Back half of a hand-held control box that holds two cells. Axes in mm: x from the middle, y from front to back, z up from the foot.

- It meets the front half at y 18.5. Box limits: x ±42, y 40, z 140.
- Cells: C size, 26.2 x 50, or AA, 14.3 x 50.3, in loose sleeves of 25.8 x 50; upright at x ±13.8, y 20.2, from z 15.3. Sprung contacts clip over edges 2 thick at y 6, z 12.3 and 68.5. Polarity must be marked.
- Head: screw bosses end at y 20, x ±29.5, z 99, for 3 x 12 screws from behind. Its 45 long, 3 mm lever pin lies at y 2, z 99 in slots open to the rear, and must be kept in.
- Switch plate: 1.6 thick, upright at x 0, z 78.5 to 119.5, stepped down to 116 behind y 20, back edge y 33.8.
- Cover: slides up 12 to close; runners at z 35 to 38 and a foot bar, 2.6 thick, need holding.
- Lead: four cores of 1.1 side by side, 4.4 wide, squeezed to 0.9 at the top, where they spread to 5.4.
- 20 N knocks. 30,000 a year.

Most of this part is reach: contacts at y 6 and a pin at y 2 have to be held from a back wall at y 36. ABS, injection moulded with walls of 2.2 mm, and 1.8 mm at the top, lets ribs grow forward from that wall without extra pieces.

Two shelves, 2 mm thick at their front edges, carry the contacts. Two saddles of 26.4 mm bore carry the cells. Three ribs at each cell end stop a cell in a knock before it presses the contact flat on its shelf, which takes 1.55 mm. Two stand beside the contact, 7.3 mm from the cell's axis, and an AA cell, 7.15 mm in radius, would slide through its sleeve and between them. The third therefore stands behind the contact, in line with the axis. It runs from the back wall to y 24.5, clear of the plus knob, and catches the AA cell's edge, which reaches y 27.35. At a C cell's plus end the knob stands 1.5 mm proud, so ribs as high as those at the minus end would meet the shoulder only after 1.8 mm. At the plus ends all three stand 0.5 mm higher, and meet it after 1.3 mm; a sleeve keeps 0.3 mm of play between the ribs at its two ends. Plus and minus are sunk 0.5 mm into the floor. Two towers reach forward to the lever pin and close its slots.

The switch plate stands in a long groove at its lower edge and a pocket at its upper corner, 0.05 mm clear on each face at the back wall, and 0.2 mm near the groove's mouth. The rim itself is the rail for the cover's runners, with entry notches below, and a hook at the foot takes the bar. The screws sit in wells from behind. A 1.5 mm lip enters the front half, and the lead's notch flares both ways so that no edge bites.

CAD program (FreeCAD, mm):

```python
"""Rear shell."""

import math
import FreeCAD as App
import Part
from FreeCAD import Vector

DRAFT, ROUND_DRAFT = 0.6, 1
LEAN, ROUND_LEAN = math.tan(math.radians(DRAFT)), math.tan(math.radians(ROUND_DRAFT))
SIDES = (1, -1)
CLEAR_D = 3.2
HEAD_ROOM_D = 6.3
SHAFT_D = 3
BOX_H, BOX_DEPTH, BOX_SEAM, BOX_T = 123.8, 36, 18.5, 2.2
BOX_DRAFT, BACK_DROP = 1, 3.4
TOP_FALL = BACK_DROP / BOX_DEPTH
SEAM_TOP = BOX_H - BOX_SEAM * TOP_FALL
TOP_T = 1.8  # the top wall at the seam and behind it
DIP_X, DIP_DEEP, DIP_FLANK = 4.5, (0.4, 1.3), 24  # half its floor, its depth at the seam and at the back, and its sides' angle
BOX_X, PANEL_X, FACET_DEEP, SHOULDER_DROP, FOOT_RISE = 31.3, 17, 7.5, 3, 2.4
CHANNEL_X, CHANNEL_H = 8.1, 2
HEAD_Z, HEAD_HALF = 99, 16
EAR_X, EAR_HALF, EAR_FRONT, EAR_BACK = 37.7, 11, 3, 26
LAP = 1.5
BOX_SCREW_X, BOX_SCREW_SEAT, BOSS_END = 29.5, 22, 20
TONGUE_L = 11.5
HOOK_W, HOOK_T, BAR_T = 10, 1.7, 2.6
COVER_SLIDE = TONGUE_L + 0.5
RUNNER_Z = 35
RUNNER_L = 3
RUNNER_T = 1.5
RAIL_T = 1.3
RAIL_X = 30
PIVOT_Y = 2
PIN_L = 45
BOARD_T = 1.6
BOARD_HALF = 20.5
BOARD_TAIL = 17
CELL_L = 50.3
BAY_D, CELL_X, CELL_Y, STOP_X = 26.4, 13.8, 20.2, 8
STOP_Y, PLUS_RISE = 24.5, 0.5  # the front of the stop behind a terminal, and how much higher all stops stand at a plus end
BAY_FLOOR, SHELF_T, SHELF_X, SHELF_EDGE = 12.3, 2, 23, 6
STRIP_T = 0.25
CLIP_GAP = 1.8
LEAF_RISE = 1.8
MARK_L, MARK_W, MARK_X, MARK_IN = 5, 1.2, 12.5, 5
CELL_Z = BAY_FLOOR + CLIP_GAP / 2 + STRIP_T + LEAF_RISE
BAY_ROOF = 2 * CELL_Z + CELL_L - BAY_FLOOR
LEAD_W, LEAD_GAP = 5.4, 0.9


def polar(r, degrees):
    return r * math.cos(math.radians(degrees)), r * math.sin(math.radians(degrees))


def mirrored(half):
    """A whole outline from its +x half."""
    return [*half, *((-x, z) for x, z in reversed(half))]


def corners(x0, x1, z0, z1):
    return [(x0, z0), (x1, z0), (x1, z1), (x0, z1)]


def outline(points, inset=0):
    """The corners of an anticlockwise polygon, with its sides moved in by inset."""
    moved = []
    for i, (x, y) in enumerate(points):
        before, after = points[i - 1], points[(i + 1) % len(points)]
        a = Vector(before[1] - y, x - before[0], 0).normalize()
        b = Vector(y - after[1], after[0] - x, 0).normalize()
        shift = (a + b) * (inset / (1 + a.dot(b)))
        moved.append((x + shift.x, y + shift.y))
    return moved


def closed(points):
    return Part.makePolygon([*points, points[0]])


def upright(points, y):
    """A closed wire through (x, z) points at y."""
    return closed([Vector(x, y, z) for x, z in points])


def prism(points, y, height):
    """Extrudes an upright outline from y to the front, or to the back if height is negative."""
    return Part.Face(upright(points, y)).extrude(Vector(0, -height, 0))


def ramp(y, base, height, top):
    """A block from one rectangle (x0, x1, z0, z1) at y to another at a height in front of it."""
    (x0, x1), (z0, z1) = sorted(base[:2]), sorted(base[2:])
    (u0, u1), (w0, w1) = sorted(top[:2]), sorted(top[2:])
    return Part.makeWedge(u0, y - height, w0, z0, x0, u1, y, w1, z1, x1)


def rib(x0, x1, z0, z1, height):
    """A drafted block that stands on the back of the box."""
    (x0, x1), (z0, z1), lean = sorted((x0, x1)), sorted((z0, z1)), height * LEAN
    return ramp(BOX_DEPTH, (x0, x1, z0, z1), height, (x0 + lean, x1 - lean, z0 + lean, z1 - lean))


def boss(x, z, d, height):
    """A drafted round boss, or a drafted bore, d across at the back of the box."""
    return Part.makeCone(d / 2, d / 2 - height * ROUND_LEAN, height, Vector(x, BOX_DEPTH, z), Vector(0, -1, 0))


def top_dip(sunk):
    """The shallow dip behind the lead, which deepens and widens to the back; sunk lowers it to the inside of the wall."""
    front, back = (z - deep - sunk for z, deep in zip((SEAM_TOP, BOX_H - BACK_DROP), DIP_DEEP))
    run, rise = polar(4 * DIP_X, DIP_FLANK)
    section = mirrored([(DIP_X, front), (DIP_X + run, front + rise)])
    return Part.Face(upright(section, BOX_SEAM)).extrude(Vector(0, BOX_DEPTH - BOX_SEAM, back - front))


def seam_faces(inset):
    """The outlines of the grip and of the ears at the seam, before they are set in."""
    # The top wall is thinner than the others
    top = SEAM_TOP + inset - inset * TOP_T / BOX_T
    grip = [(CHANNEL_X, CHANNEL_H), (CHANNEL_X, 0), (PANEL_X, 0), (BOX_X, FOOT_RISE), (BOX_X, top - SHOULDER_DROP), (PANEL_X, top)]
    ears = [(BOX_X - 0.5, HEAD_Z - HEAD_HALF), (EAR_X, HEAD_Z - EAR_HALF), (EAR_X, HEAD_Z + EAR_HALF), (BOX_X - 0.5, HEAD_Z + HEAD_HALF)]
    return mirrored(grip), mirrored(ears)


def box_body(inset=0):
    """The rear half of the control box as a solid, or the room that lies inset inside it."""
    back, reach = BOX_DEPTH - FACET_DEEP, BOX_SEAM + 1
    lean, sunk = reach * math.tan(math.radians(BOX_DRAFT)), inset * TOP_T / BOX_T
    # The top is one plane over both halves, and falls to the back
    rise = lean - reach * TOP_FALL
    grip_plan = [(PANEL_X, 0), (PANEL_X + 2 * (BOX_X - PANEL_X), 2 * FACET_DEEP), (PANEL_X + 2 * (BOX_X - PANEL_X), back - FACET_DEEP), (PANEL_X, BOX_DEPTH)]
    ear_plan = [(PANEL_X, 0), (BOX_X, 1), (2 * EAR_X - BOX_X, 2 * EAR_FRONT - 1), (2 * EAR_X - BOX_X, 2 * EAR_BACK - back), (BOX_X, back)]
    parts = []
    for face, plan in zip(seam_faces(inset), (grip_plan, ear_plan)):
        far = [(x, z + rise * (z > HEAD_Z + HEAD_HALF)) for x, z in face]
        sections = [upright(outline(face, inset), BOX_SEAM), upright(outline(far, inset + lean), BOX_SEAM + reach)]
        column = Part.Face(closed([Vector(x, y, -1) for x, y in outline(mirrored(plan), inset)]))
        parts.append(Part.makeLoft(sections, True, True).common(column.extrude(Vector(0, 0, BOX_H + 2))))
    return parts[0].fuse(parts[1]).removeSplitter().cut(top_dip(sunk))


def lap_band(inset, depth):
    """The room inside the rim, set in from the outside, in front of the seam."""
    grip, ears = (prism(outline(face, inset), BOX_SEAM, depth) for face in seam_faces(inset))
    return grip.fuse(ears).removeSplitter()


def lead_outlet():
    """The notch in the top of the rear shell that squeezes the lead against the head; it flares both ways, so that no edge bites."""
    land, high = BOX_SEAM + LEAD_GAP, SEAM_TOP - DIP_DEEP[0]
    low = high - TOP_T
    section = [(BOX_SEAM - LAP, low - 1), (land + 1.4, low - 1), (land, low + 0.5), (land, high - 0.4), (land + 1.4, high + 0.5), (BOX_SEAM - LAP, high + 1)]
    notch = Part.Face(closed([Vector(-LEAD_W / 2, y, z) for y, z in section])).extrude(Vector(LEAD_W, 0, 0))
    edges = [e for e in notch.Edges if e.BoundBox.XLength > 1 and abs(e.CenterOfMass.y - land) < 0.01]
    return notch.makeFillet(0.6, edges)


def rail_window(side):
    """The way of a cover's runner behind the rim of the rear shell; it is cored from the back."""
    start, deep = RUNNER_Z + RUNNER_L - COVER_SLIDE + 0.6, BOX_DEPTH - BOX_SEAM - RAIL_T
    lean = deep * LEAN
    return rib(side * (BOX_X - BOX_T - 1), side * (RAIL_X + lean), start - lean, RUNNER_Z + RUNNER_L + 0.3 + lean, deep)


def polarity_mark(plus):
    long, short = MARK_L / 2, MARK_W / 2
    return mirrored([(short, -long), (short, -short), (long, -short), (long, short), (short, short), (short, long)]) if plus else corners(-long, long, -short, short)


deep = BOX_DEPTH - SHELF_EDGE
shelves = []
for z in (BAY_FLOOR, BAY_ROOF):
    half = SHELF_T / 2 + deep * LEAN
    shelves.append(rib(-SHELF_X, SHELF_X, z - half, z + half, deep))
    shelves.append(rib(-BOX_X, BOX_X, z - half, z + half, BOX_DEPTH - BOX_SEAM - 1))
# Two saddles under the cells, and stops beside and behind the terminals that take a knock
for z in (CELL_Z + 10, CELL_Z + CELL_L - 10):
    shelves.append(rib(-BOX_X, BOX_X, z - 0.75, z + 0.75, BOX_DEPTH - CELL_Y - 3))
ribs = shelves[0].multiFuse(shelves[1:])
for s in SIDES:
    ribs = ribs.cut(Part.makeCylinder(BAY_D / 2, CELL_L, Vector(s * CELL_X, CELL_Y, CELL_Z)))

added, grooves = [], []
for s in SIDES:
    # An AA cell passes between the outer two stops, and meets the one in line with its axis
    for e, reach in ((-1, deep - 4), (0, BOX_DEPTH - STOP_Y), (1, deep - 4)):
        x = s * (CELL_X + e * STOP_X)
        for z0, z1 in ((BAY_FLOOR, CELL_Z - 0.25 + PLUS_RISE * (s < 0)), (CELL_Z + CELL_L + 0.25 - PLUS_RISE * (s > 0), BAY_ROOF)):
            added.append(rib(x - 0.85, x + 0.85, z0, z1, reach))
    # Tower that keeps the pivot pin in the head, and the well of a screw
    x = s * (PIN_L / 2 - 0.75)
    added.append(rib(x - 0.95, x + 0.95, HEAD_Z - 4, HEAD_Z + 4, BOX_DEPTH - PIVOT_Y - SHAFT_D / 2))
    added.append(rib(x, s * BOX_SCREW_X, HEAD_Z - 0.8, HEAD_Z + 0.8, BOX_DEPTH - BOSS_END))
    added.append(boss(s * BOX_SCREW_X, HEAD_Z, HEAD_ROOM_D + 3.2, BOX_DEPTH - BOSS_END))
# A long groove for the lower edge of the switch plate and a pocket for its upper corner keep it upright between the levers
half, floor = BOARD_T / 2 + 0.05, BOX_DEPTH - BOX_T
low, high, long, short = HEAD_Z - BOARD_HALF - 0.1, HEAD_Z + BOARD_TAIL + 0.1, BOX_DEPTH - BOX_T - BOX_SEAM - 1, 4
for edge, inward, reach in ((low, 1, long), (high, -1, short)):
    added.append(rib(-2.4, 2.4, edge + inward * 2.3, edge - inward * (2 if inward > 0 else 5), BOX_T + reach))
    mouth, outer, inner = half + reach * LEAN, edge - inward * 0.2, edge + inward * 4
    grooves.append(ramp(floor, (-half, half, edge, inner), reach, (-mouth, mouth, outer, inner)))
    grooves.append(ramp(floor - reach + 0.8, (-half, half, outer, inner), 0.8, (-mouth - 0.5, mouth + 0.5, outer, inner)))
ribs = ribs.multiFuse(added).removeSplitter()
for groove in grooves:
    ribs = ribs.cut(groove)
room = box_body(BOX_T / 2).fuse(prism(corners(-BOX_X, BOX_X, 0, BOX_H), BOX_SEAM, BOX_SEAM))
ribs = ribs.common(room)

shell = box_body().fuse(lap_band(BOX_T / 2 + 0.05, LAP))
shell = shell.cut(box_body(BOX_T)).cut(lap_band(BOX_T, LAP))
shell = shell.fuse(ribs)
# Hook for the cover's bar
reach, half, roof = BAR_T + 0.1 + HOOK_T, HOOK_W / 2, CHANNEL_H + BOX_T
shell = shell.fuse(ramp(BOX_SEAM, (-half, half, CHANNEL_H, roof - 0.1), reach, (0.1 - half, half - 0.1, CHANNEL_H - 0.1, roof - 0.2)))
front, back = BOX_SEAM - reach, BOX_SEAM - reach + HOOK_T
hook = [(front, 0.3), (back - 0.5, 0.3), (back, 1), (back, CHANNEL_H + 1), (front, CHANNEL_H + 1)]
hook = Part.Face(closed([Vector(0.3 - half, y, z) for y, z in hook])).extrude(Vector(HOOK_W - 0.6, 0, 0))
shell = shell.fuse(hook).removeSplitter()

cuts = []
for s in SIDES:
    cuts.append(boss(s * BOX_SCREW_X, HEAD_Z, HEAD_ROOM_D + 0.2, BOX_DEPTH - BOX_SCREW_SEAT))
    cuts.append(Part.makeCylinder(CLEAR_D / 2, BOX_SCREW_SEAT - BOSS_END, Vector(s * BOX_SCREW_X, BOX_SCREW_SEAT, HEAD_Z), Vector(0, -1, 0)))
    # The rim is the rail for the cover's runner, which enters by a notch below it
    entry, inside = RUNNER_Z - COVER_SLIDE - 0.3, s * (BOX_X - BOX_T - 1)
    cuts.append(prism(corners(inside, s * BOX_X, entry, RUNNER_Z + RUNNER_L + 0.3), BOX_SEAM, LAP))
    cuts.append(prism(corners(inside, s * RAIL_X, entry, entry + RUNNER_L + 0.9), BOX_SEAM, -RAIL_T - RUNNER_T - 0.2))
    cuts.append(rail_window(s))
    # Plus and minus, sunk in the floor of the bay at each cell's ends
    for z, plus in ((CELL_Z + MARK_IN, s < 0), (CELL_Z + CELL_L - MARK_IN, s > 0)):
        cuts.append(prism([(s * MARK_X + u, z + v) for u, v in polarity_mark(plus)], floor, -0.5))
cuts.append(lead_outlet())
for tool in cuts:
    shell = shell.cut(tool)

result = shell.removeSplitter()
Part.show(result)
```
